The flat deck of a lifting vehicle rests on pairs of 40 mm square tubes, and it has to be held down between them. The tubes of a pair are 60 mm apart and their outer corners are rounded to 5 mm. Midway, an M8 stud hangs 20 mm below the deck, within 1 mm of its place, with a collar 9 mm across at its root; its nut is 8 mm high, has a flange 17.9 mm across and is tightened to 8 kN. A load on the deck's far edge pulls at the stud with 700 N more. Nothing may stand above the tubes' tops. The firm builds 800 of these joints a year.

Tightening, not the deck's load, is the hard case. If the lug ends up slightly below the tube tops, the 8 kN bends it over the 60 mm gap: 8,000 x 60 / 4 = 120 N·m. At the hole, a plate 50 mm wide and 10 thick sees 185 MPa, under the 235 of S235. At 8 mm it would see 288 and bend.

Ten millimetres also suits the tubes. Their rounded corners take the first 5 mm below the top, which leaves 5 mm of flat wall for the lug to meet, and it is welded there from below. With the 8 mm nut, the stack is 18 mm on a 20 mm stud.

The hole is 11 mm, so the 9 mm collar still enters when the stud is 1 mm off. The piece is a plain laser-cut rectangle, 50 x 60 mm, and is coated with the frame.

The model, in build123d:

```python
"""Deck lug. Welded between two rails from below, flush with their tops."""

from build123d import *

TUBE = 40
RAIL_SPAN = 100
DECK_LUG = (50, RAIL_SPAN - TUBE)
LUG_T = 10
DECK_STUD = (8, 20)
STUD_PLAY = 3
CUT = Mode.SUBTRACT
size = DECK_LUG
thickness = LUG_T
holes = [(0, 0, DECK_STUD[0] + STUD_PLAY)]
corner = 0
window = None

with BuildPart() as part:
    with BuildSketch() as outline:
        Rectangle(*size)
        if corner:
            fillet(outline.vertices(), corner)
        if window:
            RectangleRounded(*window, 2, mode=CUT)
        for x, y, d in holes:
            with Locations((x, y)):
                Circle(d / 2, mode=CUT)
    extrude(amount=thickness)

result = part.part
```
